The signal cable of an outdoor valve positioner is connected in a box on the side of its case. The datum is the case's flat pad, 34 mm wide, at the centre of its 7 mm wire hole. M5 threads lie 12 mm to each side and 13 mm below it, and one more 9.5 mm above it. The cable enters through an M20 x 1.5 gland that stands out 28 mm, and its end must stay within 149 mm of the pad. Inside go a terminal block, 31 x 14 mm on two M3 screws 24 mm apart, and a capacitor of 10 x 20 mm beside it. The top takes a screwed lid, M50 x 1.5, with a 47 x 1.5 mm O-ring above its thread. IP66, -20 to 70 C, 3,000 a year.

Water is the enemy, so every opening is round and sealed. The box is a round pot, die cast in A380 and painted black, 57 mm outside, which leaves about 3 mm of wall behind the lid's thread. Above the thread is a 3 mm plain band for the lid's O-ring.

The upper M5 screw goes in from inside the pot, and the two lower ones sit outside on a 6.5 mm flange. One O-ring groove in the mounting face, 17.4 mm inside, surrounds both the wire hole and the inner screw, so neither can leak.

The gland's boss points away from the pad, with its seat 79 mm out, so the gland ends at 107 mm. The casting parts at the boss's axis, and the walls are drafted from there.

Two posts with M3 threads lift the terminal block 17.5 mm off the floor, within reach of a screwdriver; the capacitor stands beside it.

CAD program (CadQuery, mm):

```python
"""Junction box. The brief's datum, the centre of the wire hole on the pad, lies at x = 101, y = -28, z = 53.5; x points away from the pad and z up."""

from math import radians, tan
import cadquery as cq

UP = (0, 0, 1)
LEFT = (-1, 0, 0)
RIGHT = (1, 0, 0)
DRILL_POINT = 140


def tapped(d, depth, way, places, pitch):
    return "tap", d, depth, way, places, pitch


def pilot(kind, d, depth, pitch):
    """Diameter and depth of the drill that opens the holes."""
    if kind == "tap":
        return round(d - pitch + 0.01, 1), depth + 2 * pitch
    return d, depth


def level(places, z):
    return [(p[0], p[1], z) for p in places]


def facing(body, way, place):
    """The body moved to the place, with its z axis turned to the way."""
    return body.val().moved(cq.Plane(place, None, way).location)


POT_X, POT_Y, POT_D, POT_BORE, POT_FOOT, POT_TOP, POT_SEAT, POT_FLANGE_W, POT_FLANGE_T, POT_THREAD = 139, -28, 57, 48.5, 46, 95, 101, 49.5, 6.5, 50
GLAND_Z = 63
GLAND_SEAT = 180
GLAND_BOSS_D = 28
WIRE_WAY_Z = 53.5
POT_GROOVE, POT_GROOVE_Z = (8.7, 10.9, 1.1), 58  # radii and depth for a 17.5 x 1.5 O-ring round the wires and the inner screw
POT_SCREWS = [(POT_Y - 12, 40.5), (POT_Y + 12, 40.5), (POT_Y, GLAND_Z)]
TERMINAL_Z, TERMINAL_SCREWS = POT_FOOT + 21, [(POT_X, POT_Y + y) for y in (-12, 12)]
# kind, diameter, depth, way, places, pitch
POT_HOLES = [
    ("drill", 5.5, POT_FLANGE_T + 2, LEFT, [(POT_SEAT, *p) for p in POT_SCREWS[:2]], 0),
    ("drill", 5.5, 12, LEFT, [(POT_SEAT, *POT_SCREWS[2])], 0),
    ("drill", 7, 17, LEFT, [(POT_SEAT, POT_Y, WIRE_WAY_Z)], 0),
    tapped(20, 24, RIGHT, [(GLAND_SEAT, POT_Y, GLAND_Z)], 1.5),
    ("flat", 10, 16 - POT_FLANGE_T, RIGHT, [(POT_SEAT + 16, *POT_SCREWS[2])], 0),
    ("flat", 9.5, 1, RIGHT, [(POT_SEAT + POT_FLANGE_T + 1, *p) for p in POT_SCREWS[:2]], 0),
    tapped(3, 6, UP, level(TERMINAL_SCREWS, TERMINAL_Z), 0.5),
]


def drill(body, groups):
    for kind, hole_d, hole_depth, way, places, pitch in groups:
        r, (d, depth) = hole_d / 2, pilot(kind, hole_d, hole_depth, pitch)
        step = [(d / 2, -hole_depth), (d / 2, -depth)] if d < hole_d else []
        tip = 0 if kind == "flat" else d / 2 / tan(radians(DRILL_POINT / 2))
        tool = turned([(0, 2), (r, 2), (r, -hole_depth), *step, (0, -depth - tip)])
        for p in places:
            body = body.cut(facing(tool, way, p))
    return body


def rounded(points):
    """A flat outline through (x, y) or (x, y, corner radius)."""
    flat = cq.Sketch().polygon([p[:2] for p in [*points, points[0]]])
    for x, y, radius in (p for p in points if len(p) == 3):
        flat = flat.reset().vertices(cq.selectors.NearestToPointSelector((x, y, 0))).fillet(radius)
    return flat.reset()


def turned(points):
    """A round body from its outline of (radius, place along the axis)."""
    return cq.Workplane("XZ").placeSketch(rounded(points)).revolve(360, (0, 0, 0), (0, 1, 0))


def boss(d, height, draft=2, blend=1):
    """A drafted round boss that stands on z = 0 and is d across at its top, with a fillet at its foot."""
    r = d / 2 + height * tan(radians(draft))
    foot = [(0, -0.5), (r + blend, -0.5), (r + blend, 0), (r, 0, blend)]
    return turned([*foot, (d / 2, height), (0, height)])


def pot_casting():
    """The junction box, parted at the axis of its gland."""
    r, lean = POT_D / 2, tan(radians(1.2))
    pot = turned(
        [(0, POT_FOOT), (r - 0.5, POT_FOOT, 4), (r, GLAND_Z), (r - (POT_TOP - GLAND_Z) * lean, POT_TOP), (0, POT_TOP)]
    ).translate((POT_X, POT_Y, 0))
    pot = pot.union(
        cq.Workplane("YZ", origin=(POT_X, POT_Y, GLAND_Z)).circle(GLAND_BOSS_D / 2).extrude(GLAND_SEAT - POT_X)
    )
    for width, reach, low in ((POT_FLANGE_W, POT_FLANGE_T + 1, 35), (17, 13, POT_FOOT + 1)):  # the flange and its neck
        for end in (low, 70):
            pot = pot.union(
                cq.Workplane("XY", origin=(POT_SEAT + (reach - 3) / 2, POT_Y, GLAND_Z))
                .rect(reach + 3, width)
                .extrude(end - GLAND_Z, taper=1.5)
            )
    pot = pot.cut(cq.Workplane("XY", origin=(POT_SEAT - 5, POT_Y, GLAND_Z)).box(10, 60, 80))
    pot = pot.edges("|X").edges("<Z").fillet(2)

    # the lobe under the flange
    lobe = turned([(0, 0), (12, 0), (12, POT_FLANGE_T - 0.4, 1), (0, POT_FLANGE_T + 0.1)])
    pot = pot.union(facing(lobe, RIGHT, (POT_SEAT, POT_Y, 40)))

    # a rib under the floor
    rib_l = POT_X + 16 - POT_SEAT
    rib = (
        cq.Workplane("XY", origin=(POT_SEAT + 3 + rib_l / 2, POT_Y, POT_FOOT + 1))
        .rect(rib_l, 3.4)
        .extrude(-16, taper=2)
    )
    below = (
        cq.Workplane("XZ", origin=(POT_X + 16, POT_Y, POT_FOOT))
        .polyline([(-60, -60 / 3.6), (10, 10 / 3.6), (10, -30), (-60, -30)])
        .close()
        .extrude(5, both=True)
    )
    pot = pot.union(rib.cut(below))

    # and an oval pad across it
    pot = pot.union(
        cq.Workplane("XY", origin=(POT_X, POT_Y, POT_FOOT)).slot2D(32, 9, 90).extrude(-0.6, taper=10)
    )

    cavity = turned(
        [(0, POT_FOOT + 3.5), (POT_BORE / 2 - 1.5, POT_FOOT + 3.5, 2), (POT_BORE / 2 - 0.3, POT_TOP), (POT_BORE / 2 - 0.3, POT_TOP + 1), (0, POT_TOP + 1)]
    )
    pot = pot.cut(cavity.translate((POT_X, POT_Y, 0)))
    for place in level(TERMINAL_SCREWS, POT_FOOT + 3.5):
        pot = pot.union(boss(6.5, TERMINAL_Z - POT_FOOT - 3.5).translate(place))
    return pot


POT_THREAD_L, POT_SEAL_L = 10, 3
POT_MOUTH = [(POT_THREAD / 2 + 0.6, 0), (POT_THREAD / 2 + 0.1, -0.8), (POT_THREAD / 2 + 0.1, -POT_SEAL_L)]  # the plain bore for the lid's O-ring

inner, outer, depth = POT_GROOVE
pot = pot_casting()
pot = pot.cut(
    cq.Workplane("XY", origin=(POT_X, POT_Y, POT_TOP)).circle(POT_THREAD / 2).extrude(-(POT_THREAD_L + 3))
)
pot = pot.cut(turned([(0, 0), *POT_MOUTH, (0, -POT_SEAL_L)]).translate((POT_X, POT_Y, POT_TOP)))
pot = pot.cut(
    cq.Workplane("YZ", origin=(POT_SEAT, POT_Y, POT_GROOVE_Z)).circle(outer).circle(inner).extrude(depth)
)
pot = drill(pot, POT_HOLES)

result = pot
```
